Every road wheel on our tracked robot hangs on a sprung swing arm. When the wheel hangs free, something on the hull has to catch the arm's tail. Design that piece.

It mounts on the hull's flat side, where an M8 thread in a beam lies 20 mm forward of the arm's pivot and 32 mm above it. The tail is a 12 mm steel plate, its faces 15 and 27 mm out from the hull. Its edge will be cut to suit your part, to touch at 6 degrees of droop. The spring holds the tail on the stop with about 800 N; take 1,600 N for a knock. Stay within 40 mm of the hull, because the wheels run outside that. Expect mud, water and disinfectant. 480 a year.

A round stop needs no setting, since the tail meets the same surface however it is turned. I make it a plain sleeve of 304, turned from bar and parted off, with an M8 screw through its 9 mm bore. A coating would be knocked off at the contact, so bare stainless suits the wet.

It is 26 mm long, so it lies over 11 of the tail's 12 mm, and a button head still ends about 30 mm from the hull.

The diameter follows from tipping. A knock of 1,600 N acts about 20.5 mm out, which gives 33 Nm. On a 20 mm foot the screw's clamp works at 10 mm against tipping over the edge, so 3.3 kN is the least that keeps the sleeve standing. To hold it flat, with the whole foot pressed down round the 9 mm bore, the clamp works at only 3 mm and must be 11 kN. At a friction of 0.15 that also keeps the sleeve from sliding. It is two thirds of the 16.5 kN at which a stainless A2-70 M8 yields, so tighten the screw to about 18 Nm. Bending in the sleeve is only about 44 MPa. The outer edge has a 0.5 mm chamfer.

The part in build123d (millimetres):

```python
"""Rebound stop."""

from build123d import *

CLEAR = {3: 3.4, 4: 4.5, 5: 5.5, 6: 6.6, 8: 9, 10: 11}  # clearance holes by thread
lead = 0.5  # lead-in chamfer
rebound_d = 20
rebound_l = 26


def half_section(*points):
    """A sketch to revolve about Z, from (diameter, z) or (diameter, z, chamfer)."""
    with BuildSketch(Plane.XZ) as sketch:
        Polygon(*[(p[0] / 2, p[1]) for p in points], align=None)
        for d, z, size in [p for p in points if len(p) == 3]:
            chamfer(sketch.vertices().sort_by_distance((d / 2, z, 0))[0], size)
    return sketch.sketch


with BuildPart() as part:
    revolve(half_section((CLEAR[8], 0), (rebound_d, 0), (rebound_d, rebound_l, lead), (CLEAR[8], rebound_l)), Axis.Z)

result = part.part
```
